- Clamps a tool post to a lathe. The owner eases it to swivel the post and tightens it again, often. Heights count from the seat it bears on.
- Stud: M16 × 1.5, standing 22 to 37 mm above the seat, depending on the lathe.
- Seat: fixed steel collar, 29 mm across, with a 16.5 mm hole and two shallow spanner slots.
- A hub turns round the collar. Its top is 0.8 mm below the seat, and its recess, 30 mm across, leaves an open ring that chips can enter.
- Spanner: 1 inch, up to 80 N m.
- Pull in the stud up to 37 kN.
- Coolant and chips.
- 3,000 a year.

Frequent use with a spanner calls for a toughened steel nut. It is C45, turned and tapped from bar, with the hexagon milled, then blackened.

The flange is 37.5 mm across and 6 mm thick. It reaches 3.75 mm past the hub's recess all round and so covers the open ring, while the collar keeps it off the hub.

The height of 16.5 mm fits the shortest stud. Countersinks at both ends reach the thread's 14.4 mm minor diameter 1.56 mm down and leave 13.4 mm of full thread. At 16 mm across, the nut's thread fills about seven eighths of that length, and 37 kN / (π × 16 × 13.4 × 0.875) is 63 MPa in shear.

The hexagon is 25.4 mm across flats. It starts 1 mm above the flange, on a round step of 29.5 mm that is just wider than its corners, so the cutter runs out without marking the flange. The top corners are chamfered.

The model, in CadQuery:

```python
"""Flange nut."""

from math import cos, radians, tan
import cadquery as cq

STUD_D = 16
NUT_H = 16.5
NUT_AF = 25.4
FLANGE_D, FLANGE_T, FLANGE_EDGE = 37.5, 6, 0.6
STEP_D, STEP_H = 29.5, 1
STUD_SINK_D = 17.5
CROWN = (STEP_D - NUT_AF) / 2 * tan(radians(30))  # height of the chamfer on the hexagon

nut = (
    cq.Workplane("XZ")
    .polyline([
        (0, 0),
        (FLANGE_D / 2 - FLANGE_EDGE, 0), (FLANGE_D / 2, FLANGE_EDGE),
        (FLANGE_D / 2, FLANGE_T - FLANGE_EDGE), (FLANGE_D / 2 - FLANGE_EDGE, FLANGE_T),
        (STEP_D / 2, FLANGE_T), (STEP_D / 2, NUT_H - CROWN),
        (NUT_AF / 2, NUT_H), (0, NUT_H),
    ])
    .close()
    .revolve(360, (0, 0, 0), (0, 1, 0))
)

around_hexagon = (
    cq.Workplane("XY", origin=(0, 0, FLANGE_T + STEP_H))
    .circle(FLANGE_D / 2)
    .polygon(6, NUT_AF / cos(radians(30)))
    .extrude(NUT_H)
)

result = (
    nut.cut(around_hexagon)
    .faces(">Z").workplane(origin=(0, 0, 0)).cskHole(STUD_D, STUD_SINK_D, 90)
    .faces("<Z").workplane(origin=(0, 0, 0)).cskHole(STUD_D, STUD_SINK_D, 90)
)
```
